In each cell of an electrolyzer, this frame surrounds a corrugated foil insert, 178 × 113 × 0.8 mm, and leads 0.47 l/min of deionised water into one long side of it and out of the other. Measured from the centre, it meets two rows of eight 12 mm water channels at 22 mm pitch, y = ±69, a 6 mm hydrogen channel at (−101, 32.5), 6 mm guide pins at (104, 60) and (−104, −45), and an opening at (−101, 16.5) in the sheet below, from which hydrogen must reach its channel. Titanium sheets of 0.4 mm close both faces tightly; on the upper one a rubber band lies at y = ±56 to ±58, driven by hydrogen at up to 50 bar. The water is at 3 bar and up to 80 °C and must not be fouled, rod sleeves leave 234 × 188 mm, and 13,800 are needed a year.

Water has to spread along the whole insert, although thin sheet must roof every way that it takes. The frame is punched from titanium grade 2 strip, which bonds to its neighbours and keeps the water clean; 13,800 a year pay for a progressive die. Its 0.8 mm thickness equals the insert's height, so both bear together.

Eight passages a side, 1.2 mm wide, join the channels to the window. They add up to 8 × 1.2 × 0.8 = 7.7 mm², so 0.47 l/min runs at 1 m/s. Along each long side of the insert, a gap of 1.5 mm distributes the water, or 1.8 mm with the insert's play used up. Its roof then bends to about 5 × 1.8² / (2 × 0.4²) = 51 MPa under the band at proof.

The gaps are 175 mm long, shorter than the insert. The window's corners therefore hold the insert within 0.3 mm and keep it from closing either gap. A separate 1.2 mm slot takes hydrogen to its channel, with 11 mm of solid metal between it and the window.

The model, in CadQuery:

```python
"""Channel frame. Passages join each water channel to the anode, and the separator's opening to the hydrogen channel."""

import cadquery as cq

ROD_PITCH_Y = 65
CELL_L, CELL_W, CELL_CORNER = 224, 178, 7
CHANNEL_T = 0.8
WATER_HOLE, WATER_HOLES, WATER_PITCH, WATER_Y = 12, 8, 22, 69  # supply and return channels
PASSAGE_W, PLENUM_W, PLENUM_L, PUNCH_R = 1.2, 1.5, 175, 0.5  # narrow, so that their roof bears seal and frame
GAS_HOLE, GAS_X, GAS_Y = 6, -101, ROD_PITCH_Y / 2  # hydrogen channel
GAS_SPAN = 16
GAS_MIDDLE = (GAS_X, GAS_Y - GAS_SPAN / 2)
INSERT_L = 178
INSERT_W = 113
INSERT_PLAY = 0.3
GUIDE_HOLE = 6.2
GUIDES = [(104, 60), (-104, -45)]  # uneven, so that a layer fits one way only


def cell_layer():
    """A layer of the cell block with its guide holes and the water and hydrogen channels."""
    return (
        cq.Workplane("XY")
        .box(CELL_L, CELL_W, CHANNEL_T, centered=(True, True, False))
        .edges("|Z")
        .chamfer(CELL_CORNER)
        .faces(">Z")
        .workplane(origin=(0, 0, 0))
        .pushPoints(GUIDES)
        .hole(GUIDE_HOLE)
        .rarray(WATER_PITCH, 2 * WATER_Y, WATER_HOLES, 2)
        .hole(WATER_HOLE)
        .pushPoints([(GAS_X, GAS_Y)])
        .hole(GAS_HOLE)
    )


def anode_window():
    """Its corners hold the flow insert midway between the two plenums."""
    plenums = cq.Workplane("XY").rect(PLENUM_L, INSERT_W + 2 * PLENUM_W).extrude(CHANNEL_T)
    return (
        cq.Workplane("XY")
        .rect(INSERT_L + 2 * INSERT_PLAY, INSERT_W + 2 * INSERT_PLAY)
        .extrude(CHANNEL_T)
        .union(plenums)
        .edges("|Z")
        .fillet(PUNCH_R)
    )


water_passages = (
    cq.Workplane("XY")
    .rarray(WATER_PITCH, 1, WATER_HOLES, 1)
    .rect(PASSAGE_W, 2 * WATER_Y)
    .extrude(CHANNEL_T)
)
gas_passage = (
    cq.Workplane("XY")
    .pushPoints([GAS_MIDDLE])
    .slot2D(GAS_SPAN + PASSAGE_W, PASSAGE_W, 90)
    .extrude(CHANNEL_T)
)

frame = cell_layer().cut(anode_window()).cut(water_passages).cut(gas_passage)

result = frame
```
